Turning at up to 3,600 rpm, this shaft drives a carriage through two starts of 3.175 mm balls on a 15.75 mm circle, 20 mm lead. Datum: x = 0 at the rail's motor end. The balls need grooves from x 5 to near x 439. Towards the motor, a collar, a bearing pair and a second collar, all for a 10 mm shaft, fill x 5 to -25. An M10 x 1 lock nut clamps them from x -25 to -32 against a shoulder at x 5. The coupling takes 8 mm diameter and 18 mm of length, ending at x -51. At the tail an 8 mm bore bearing sits at x 441 to 448, kept by a circlip for a 6 mm groove. The tail must enter the filled nut and its rubber wipers first. Peak torque is 3.8 N m and thrust 1,075 N. Lead error: at most 0.03 mm over the 280 mm working stroke. 3,000 a year are needed.

Lead error decides the process. Hardening after the grooves are cut would stretch or shrink the lead, so the part is turned and chased from shaft that is already induction hardened. Its case must be at least 2 mm deep: the balls bear 0.75 mm below the surface and the grooves go 1.25 mm down, about as deep as common 15 mm shafting is hard. The grooves are lapped and the journals ground between 60° centres.

The body is 15 mm across, with a root of 12.5 mm. Over 455 mm between bearings it whirls near 7,300 rpm, twice the working speed. The grooves are gothic arches, which carry thrust both ways. Their edges open to 80°, so the lands end bluntly.

From the shoulder the diameters step down to 10 mm and 8 mm, so every collar, bearing and nut slides on from its own end. The 8 mm coupling end sees 38 MPa at 3.8 N m. At the tail a cone 2.5 mm long leads the grooves through the wipers and into the balls.

The part in build123d (millimetres):

```python
"""Ball screw. About the x axis; a groove crosses +y at every 10 mm."""

import math
from build123d import *

LEAD_IN = 0.4
RAIL_L = 440
CONFORMITY = 0.54
GUIDE_BALL = 6.35
SCREW_D, LEAD = 15, 20
STARTS, NUT_BALL, BALL_CIRCLE_R = 2, 3.175, 7.875
GROOVE_FLARE = 80  # above the balls' contact the flanks run on straight, this far apart, and leave the lands blunt edges
PRELOAD = {GUIDE_BALL: 0.003, NUT_BALL: 0.0006}
SHAFT_END_X, SHAFT_END_D, SHAFT_END_L = -51, 8, 18
JOURNAL_D = 10
NUT_THREAD_L = 9
RELIEF_D = 8.4
RELIEF_W = 2
TAIL_SHOULDER_D, TAIL_SHOULDER_L, TAIL_STUB = 12, 2, 3
SCREW_NOSE = 2.5  # a cone at the tail leads the grooves through the wipers and onto the balls
CENTRE_DEPTH = 2.2  # 60 degree centres for turning and grinding
CLIP_GROOVE_D = 6
CLIP_T = 0.7
THRUST_BEARING, TAIL_BEARING = (JOURNAL_D, 26, 8), (8, 22, 7)  # 7000 pair and 608
THRUST_X, TAIL_BEARING_X = -18, RAIL_L + 1
COLLAR_L = 7
THRUST_END = THRUST_X + 2 * THRUST_BEARING[2]
THREAD_FROM, THREAD_TO = THRUST_END + COLLAR_L, TAIL_BEARING_X - TAIL_SHOULDER_L
CLIP_X = TAIL_BEARING_X + TAIL_BEARING[2]


def mirrored(half):
    """A closed outline from its +y half."""
    return half + [(-y, z) for y, z in reversed(half)]


def arch_offset(ball):
    """How far the centre of each flank lies from the ball's, in both directions."""
    return ((CONFORMITY - 0.5) * ball + PRELOAD[ball] / 2) / math.sqrt(2)


def gothic_arch(ball, stretch=1.0):
    """The section of a ball's way between two gothic arches; stretch widens it for a slanting cut."""
    r, e = CONFORMITY * ball, arch_offset(ball)
    with BuildSketch(mode=Mode.PRIVATE) as arch:
        Rectangle(2 * ball, 2 * ball)
        for x, y in ((e, e), (-e, e), (-e, -e), (e, -e)):
            with Locations((x * stretch, y)):
                Circle(r, mode=Mode.INTERSECT) if stretch == 1 else Ellipse(r * stretch, r, mode=Mode.INTERSECT)
    return arch.sketch


def groove_stretch(side):
    """How much wider the helical groove is along the axis than across itself, in the screw (-1) or the nut (1)."""
    contact_r = BALL_CIRCLE_R + side * NUT_BALL / 2 / math.sqrt(2)
    return math.sqrt(1 + (LEAD / (2 * math.pi)) ** 2 / (contact_r * BALL_CIRCLE_R))


def groove_point(side, angle, beyond=0.0):
    """(depth, half width) of the groove's arch from the ball's centre, at an angle from its root."""
    r, e = CONFORMITY * NUT_BALL + beyond, arch_offset(NUT_BALL)
    return r * math.cos(angle) - e, (r * math.sin(angle) - e) * groove_stretch(side)


def flare_angle(side):
    """Where the arch runs into the straight flank."""
    return math.atan(groove_stretch(side) / math.tan(math.radians(GROOVE_FLARE / 2)))


def groove_turn(side):
    """One turn of the ball groove about x, starting on +y."""
    depth, half = groove_point(side, flare_angle(side))
    mouth = half + depth * math.tan(math.radians(GROOVE_FLARE / 2))
    with BuildSketch(mode=Mode.PRIVATE) as groove:
        add(gothic_arch(NUT_BALL, groove_stretch(side)))
        with Locations((0, side * depth)):
            Rectangle(2 * NUT_BALL, 2 * NUT_BALL, align=(Align.CENTER, Align.MAX if side > 0 else Align.MIN), mode=Mode.SUBTRACT)
        Polygon(*mirrored([(half, side * depth), (mouth, 0)][::-side]), align=None)
    section = Pos(0, BALL_CIRCLE_R) * groove.sketch
    helix = Edge.make_helix(LEAD, LEAD, BALL_CIRCLE_R, normal=(1, 0, 0)).rotate(Axis.X, -90)
    return Solid.sweep(section.face(), Wire([helix]), is_frenet=True)


def groove_places(start, end):
    step = LEAD // STARTS
    return [(x, 0, 0) for x in range(int(start - LEAD - NUT_BALL) // step * step, int(end + NUT_BALL) + 1, step)]


def screw_outline():
    """(x, radius) from the coupling end to the tail."""
    c, step = LEAD_IN, SHAFT_END_X + SHAFT_END_L
    relief, tail_r, end = step + NUT_THREAD_L, TAIL_BEARING[0] / 2, CLIP_X + TAIL_STUB
    return [(SHAFT_END_X, SHAFT_END_D / 2 - c), (SHAFT_END_X + c, SHAFT_END_D / 2), (step, SHAFT_END_D / 2),
            (step, RELIEF_D / 2), (step + (JOURNAL_D - RELIEF_D) / 2, JOURNAL_D / 2), (relief, JOURNAL_D / 2), (relief, RELIEF_D / 2), (relief + RELIEF_W, RELIEF_D / 2),
            (relief + RELIEF_W, JOURNAL_D / 2 - c), (relief + RELIEF_W + c, JOURNAL_D / 2), (THREAD_FROM, JOURNAL_D / 2), (THREAD_FROM, SCREW_D / 2 - c),
            (THREAD_FROM + c, SCREW_D / 2), (THREAD_TO - SCREW_NOSE, SCREW_D / 2), (THREAD_TO, TAIL_SHOULDER_D / 2), (TAIL_BEARING_X, TAIL_SHOULDER_D / 2), (TAIL_BEARING_X, tail_r),
            (CLIP_X, tail_r), (CLIP_X, CLIP_GROOVE_D / 2), (CLIP_X + CLIP_T + 0.05, CLIP_GROOVE_D / 2), (CLIP_X + CLIP_T + 0.05, tail_r), (end - c, tail_r), (end, tail_r - c)]


outline, groove = screw_outline(), groove_turn(-1)
first, last, centre_r = outline[0][0], outline[-1][0], CENTRE_DEPTH * math.tan(math.radians(30))
with BuildPart() as screw:
    with BuildSketch():
        Polygon((first + CENTRE_DEPTH, 0), (first, centre_r), *outline, (last, centre_r), (last - CENTRE_DEPTH, 0), align=None)
    revolve(axis=Axis.X)
    with Locations(groove_places(THREAD_FROM, THREAD_TO)):
        add(groove, mode=Mode.SUBTRACT)

result = screw.part
```
